- Closes one side of a robot's square base between two corner pieces; 100 a year.
- Datum: middle of the side; heights from the floor, distances outward from the robot's centre, in mm.
- Corner pieces: visible edges at ±125, inner faces 227 out. Behind each edge is room for 8 of overlap, and a ledge at height 48.
- Deck above: underside at 335, top at 340. Its edge has two notches 109 wide, centred on ±70.5, cut back to 223.5.
- Backing at the foot: an edge or a contact strip 223.5 out, at heights 32 to 40. On the front side a touch of 15 N at the foot must reach the strip.
- Foot of the skirt at height 30.
- A Wi-Fi antenna works behind it.
- Wiped daily. No visible screws; it may come off only after a corner piece.

Radio has to pass, which rules out metal, and nothing asks for a curve. So this is flat black ABS sheet, 3 mm thick, laser-cut with no second step.

The neighbours hold it without screws. It is 266 mm wide, so 8 mm of each side edge stands behind a corner piece. The lower corners are cut away by 8.3 × 17 mm; the ears left above stand on the ledges at 48 mm and carry the panel.

Two tabs, 108 mm wide, rise into the deck's notches with 0.5 mm free on each side. The deck backs them against a push, and its underside, 0.3 mm above the panel's shoulders, stops it from lifting.

At the foot nothing is fixed. The inner face stands 0.3 mm off the contact strip, so a light touch closes the gap and presses it.

CAD program (CadQuery, mm):

```python
"""Plain panel. y is the height from the floor; z points outward from the inner face, which stands 223.8 from the robot's centre."""

import cadquery as cq

SEAM = 125  # from the middle of a side to the corner piece
SKIRT_FOOT, SKIRT_TOP = 30, 340
PANEL_T = 3
PANEL_LAP = 8  # of a panel behind its corner piece
PLAY = 0.3
TAB_W, TAB_PITCH, PANEL_GAP = 109, 141, 0.5  # notches in the top deck for the panels' tabs
CORNER_LIFT, CORNER_GAP = 4, 1  # a corner is offered up so much too low, and its ribs clear the decks by the gap
FLOOR_Z = 32
FLOOR_T = 8
FLOOR_TOP = FLOOR_Z + FLOOR_T
CASTOR_H = 100
BRIDGE_T = 3
BRIDGE_TOP = CASTOR_H + BRIDGE_T
PILLAR_L = 114
DECK_T = 4
DECK_Z = BRIDGE_TOP + PILLAR_L
DECK_TOP = DECK_Z + DECK_T
ROOF_Z = DECK_TOP + PILLAR_L  # underside of the top deck
RIB_FOOT = FLOOR_TOP + CORNER_LIFT + CORNER_GAP
PANEL_FOOT, PANEL_TOP, EAR_Z = SKIRT_FOOT + 1, ROOF_Z - PLAY, RIB_FOOT + 3
SIDES = (1, -1)


def panel():
    """Seen from outside. The ears stand on the corners' ledges, and the top deck backs the tabs."""
    sheet = (
        cq.Workplane("XY")
        .center(0, (PANEL_FOOT + PANEL_TOP) / 2)
        .rect(2 * (SEAM + PANEL_LAP), PANEL_TOP - PANEL_FOOT)
        .extrude(PANEL_T)
        .edges("|Z")
        .fillet(1)
    )
    tabs = (
        cq.Workplane("XY")
        .center(0, PANEL_TOP)
        .rarray(TAB_PITCH, 1, 2, 1)
        .rect(TAB_W - 2 * PANEL_GAP, 2 * (SKIRT_TOP - PANEL_TOP))
        .extrude(PANEL_T)
        .edges("|Z")
        .fillet(1)
    )
    ledges = (
        cq.Workplane("XY")
        .pushPoints([(s * (SEAM + PANEL_LAP), PANEL_FOOT) for s in SIDES])
        .rect(2 * (PANEL_LAP + PLAY), 2 * (EAR_Z - PANEL_FOOT))
        .extrude(PANEL_T)
    )
    return sheet.union(tabs).cut(ledges)


result = panel()
```
